This plate is the upper face of an undriven wheel unit and the joint by which the unit hangs under a turntable's frame. Its accuracy decides whether the deck is level and whether the wheel's axle aims at the table's centre.

From the unit's middle, x along the track: the frame's 20 mm bottom plate has M16 threads at (±160, ±35) and 10 mm dowel holes at (±160, 0). Shims of about 2 mm, at most 5, go between.

Below, the plate is welded to an upright grid of 6 mm plates. Two run lengthwise at y = ±45 and are 266 long; three run across at x = 0 and ±103 and are 148 wide. With the box's cover underneath, they form closed cells.

The wheel pushes up with 56 kN. The unit must come off and return to the same place. The pit is damp; 100 are needed a year.

Welding the grid would pull any finished face out of flat, so the order matters. The plate is cut by laser from S235 and welded on, and only then is its upper face milled. Its dowel holes are reamed together with the frame's to 9.97 mm, once the axle is aimed; then the unit comes off and the frame's alone are opened to 10 mm. It ends up 13 mm thick.

At 370 × 155 mm it covers the grid and reaches 25 mm beyond the bolts' centres. The bolts stand outside the grid, where a spanner gets at them from below. Their holes are 17.5 mm wide, so they only clamp. The two dowels, 320 mm apart, set the axle's aim and find it again after a repair; they sit tight in this plate.

Two 16 mm holes at x = ±51.5 open into the two closed cells, so hot air can leave while the last seams are welded.

CAD program (CadQuery, mm):

```python
"""Idle top."""

import cadquery as cq

BOX_SHORT = 110
IDLE_L = 2 * BOX_SHORT
PED_RIB_IN = 7
TOP_T = 13
TOP_END = 75
TOP_W = 155
TOP_R = 15
BOLT_END, BOLT_Z, DOWEL_D, DOWEL_GRIP = 50, 35, 10, 0.03


def corners(x, y):
    return [(x, y), (-x, y), (-x, -y), (x, -y)]


def top_bolts(length):
    return corners(length / 2 + BOLT_END, BOLT_Z)


def top_dowels(length):
    return [(side * (length / 2 + BOLT_END), 0) for side in (-1, 1)]


length = IDLE_L

top = (
    cq.Workplane("XY")
    .rect(length + 2 * TOP_END, TOP_W)
    .extrude(TOP_T)
    .edges("|Z")
    .fillet(TOP_R)
)
holes = (
    cq.Workplane("XY")
    .pushPoints(top_bolts(length))
    .circle(17.5 / 2)
    .extrude(TOP_T)
    .pushPoints(top_dowels(length))
    .circle((DOWEL_D - DOWEL_GRIP) / 2)
    .extrude(TOP_T)
    .rarray(length / 2 - PED_RIB_IN, 1, 2, 1)
    .circle(16 / 2)  # vents of the closed cells
    .extrude(TOP_T)
)

result = top.cut(holes)
```
